Needed: the central pinion of a small planetary gearbox in a robot joint, driven by the motor's shaft.

- Datum: end face of the shaft, z = 0, with the gears on the +z side.
- Shaft: stainless steel, 6.9 mm across, with a 3.0 mm bore, 7 mm deep.
- Three planets mesh with it on a radius of 8.1 mm. Each has 42 teeth of module 0.3, 20° pressure angle and profile shift −0.4, and lies between z = 0.5 and 5.9.
- A plate that turns at another speed begins at z = 6.2.
- Ratio: the ring gear has 96 teeth and is fixed; the joint needs 9:1.
- Torque: 0.67 N m peak, reversing. Speed: up to 3,900 rpm.
- The gear room is greased and closed. The pinion should last as long as the joint, since it isn't replaced alone.
- Four per robot, 800 a year.

9:1 with a 96-tooth ring means 96 / (9 − 1) = 12 teeth. At 20° a 12-tooth gear is undercut unless it is shifted by about 0.3 modules. A shift of +0.4 clears that and matches the planets' −0.4, so the centres stay at 8.1 mm.

The peak of 0.67 N m, shared by three planets at 1.8 mm radius, puts about 123 N on each tooth. Teeth of module 0.3 need a hard flank and a tough core for that: 16MnCr5, hobbed and case-hardened.

The toothed part is 5.9 mm long. It covers the planets' full width and stops 0.3 mm before the plate. The roots are 3.09 mm across and the shank 3.03, so the hob can run out over the shank without cutting into it.

The shank is 6 mm long and is ground after hardening. It is 0.03 mm larger than the bore, and this press fit carries the torque without a key, for which there is no room. A 0.3 mm lead starts it straight.

The part in FreeCAD (millimetres):

```python
"""Small sun gear. z = 0 is the rear face of the joint's drive; the shaft's end face, the brief's datum, lies at z = 31.8."""

import math
import FreeCAD as App
import Part
from FreeCAD import Vector

SUN_SHANK = 6
PRESSURE_ANGLE, SUN_SHIFT, BACKLASH = 20, 0.4, 0.04  # shift and each gear's backlash in modules; planets and ring are shifted the other way
GEAR_RELIEF = 0.3
SUN_GRIP = 0.03


def polar(radius, angle):
    return Vector(radius * math.cos(math.radians(angle)), radius * math.sin(math.radians(angle)), 0)


length, bearing_w, gear_w = 44, 4, 6
module, sun = 0.3, 12
shank_d = 3
front = length - 1
gear_z1 = front - 1 - bearing_w
gear_z0 = gear_z1 - gear_w


def spigot(d, root, end, lead=0.4):
    """A round spigot from root down to end, with a lead-in cone at its end."""
    neck = end + lead
    rod = Part.makeCylinder(d / 2, root - neck, Vector(0, 0, neck))
    cone = Part.makeCone(d / 2 - lead, d / 2, lead, Vector(0, 0, end))
    return rod.fuse(cone)


def toothed(module, teeth, shift=0, backlash=BACKLASH):
    """Involute teeth with rounded roots, one of them on +x."""
    pitch, slope = module * teeth / 2, math.radians(PRESSURE_ANGLE)
    base = pitch * math.cos(slope)
    foot, top = max(base, pitch + (shift - 1) * module), pitch + (shift + 1) * module
    floor = pitch + (shift - 1.25) * module
    involute = lambda r: math.tan(math.acos(base / r)) - math.acos(base / r)
    thickness = math.pi / 2 + 2 * shift * math.tan(slope) - backlash
    step = 360 / teeth
    flank = lambda r, side, turn=0: polar(r, turn + side * math.degrees(thickness / teeth + involute(pitch) - involute(r)))
    heights = (foot, 0.6 * foot + 0.4 * top, top)
    edges = []
    for k in range(teeth):
        turn = k * step
        edges += [
            Part.Arc(*[flank(r, -1, turn) for r in heights]).toShape(),
            Part.Arc(flank(top, -1, turn), polar(top, turn), flank(top, 1, turn)).toShape(),
            Part.Arc(*[flank(r, 1, turn) for r in heights[::-1]]).toShape(),
            Part.Arc(flank(foot, 1, turn), polar(floor, turn + step / 2), flank(foot, -1, turn + step)).toShape(),
        ]
    return Part.Face(Part.Wire(edges))


shoulder = gear_z0 - 0.2
shank = spigot(shank_d + SUN_GRIP, shoulder, shoulder - SUN_SHANK, 0.3)
profile = toothed(module, sun, SUN_SHIFT)
profile.translate(Vector(0, 0, shoulder))
gear = profile.extrude(Vector(0, 0, gear_z1 - GEAR_RELIEF - shoulder))

result = gear.fuse(shank).removeSplitter()
Part.show(result)
```
